Please design the front end wall of the crawler's dry valve compartment. The bay ahead of it is flooded, down to 20 m.

The compartment is a welded U-shaped tub, 260 mm wide outside with 6 mm walls and 15 mm outside corner radii. Datum: its centre line and its underside. The lid's rim is welded across at height 193.

A valve bank stands against the wall's inner face, from height 21 to 97. Six M16 × 1.5 stud unions screw into it from the bay, at x = -50, 0 and 50, heights 38 and 78. An M16 bulkhead union with a locknut sits at x = 98, height 58. Five M20 × 1.5 cable glands sit at height 145, x = -85, -35, 0, 35 and 85; they reach 10 mm in and take locknuts. All joints must hold 2 bar. We need 40 a year.

The wall closes the tub's end, so its outline repeats the tub's outer section: 260 × 193 mm with 15 mm lower corners. That leaves an edge all round for a sealing weld.

It is laser-cut from 6 mm stainless 304, the tub's own material and thickness. Between the tub's walls it spans 248 × 187 mm. As a simply supported plate it sees about 0.425 × 0.2 × 187²/6² = 83 MPa at 2 bar. The holes raise that locally, but the valve bank backs the lower part.

The seven union holes are plain, 17 mm. The six stud unions must find their threads in the valve bank, so a thread in the wall would fight them; the seventh is held by its locknut. The five gland holes are tapped M20 × 1.5. Six millimetres gives four turns, and a gland then stays put while its locknut is tightened from inside.

The model, in CadQuery:

```python
"""Bulkhead. x runs from the tub's centre line, y up from the ground under the tracks: the tub's underside lies at y = 280. z runs from the bay's face inward."""

import cadquery as cq

CLEAR = {3: 3.4, 4: 4.5, 6: 6.6, 8: 9, 10: 11, 12: 13.5, 14: 15.5, 16: 17}
GLAND_PORT = (20, 1.5)
PLATE_X = 130
WALL_T = 6
TUB_Z = 280
RIM_Z = 473
TOOL_PORTS = [(x, z) for x in (-50, 0, 50) for z in (318, 358)]  # x, y on the bulkhead
LAMP_PORTS, EYE_PORT, LEAK_OIL_PORT = [(x, 425) for x in (-85, -35, 35, 85)], (0, 425), (98, 338)  # lamps, front camera, case drains
TUB_R = 9


def make_bulkhead():
    return (
        cq.Workplane("XY", origin=(0, TUB_Z, 0))
        .box(2 * PLATE_X, RIM_Z - TUB_Z, WALL_T, centered=(True, False, False))
        .edges("|Z")
        .edges("<Y")
        .fillet(TUB_R + WALL_T)
        .faces(">Z")
        .workplane(origin=(0, 0, 0))
        .pushPoints([*TOOL_PORTS, LEAK_OIL_PORT])
        .hole(CLEAR[16])
        .pushPoints([*LAMP_PORTS, EYE_PORT])
        .hole(GLAND_PORT[0])
    )


result = make_bulkhead()
```
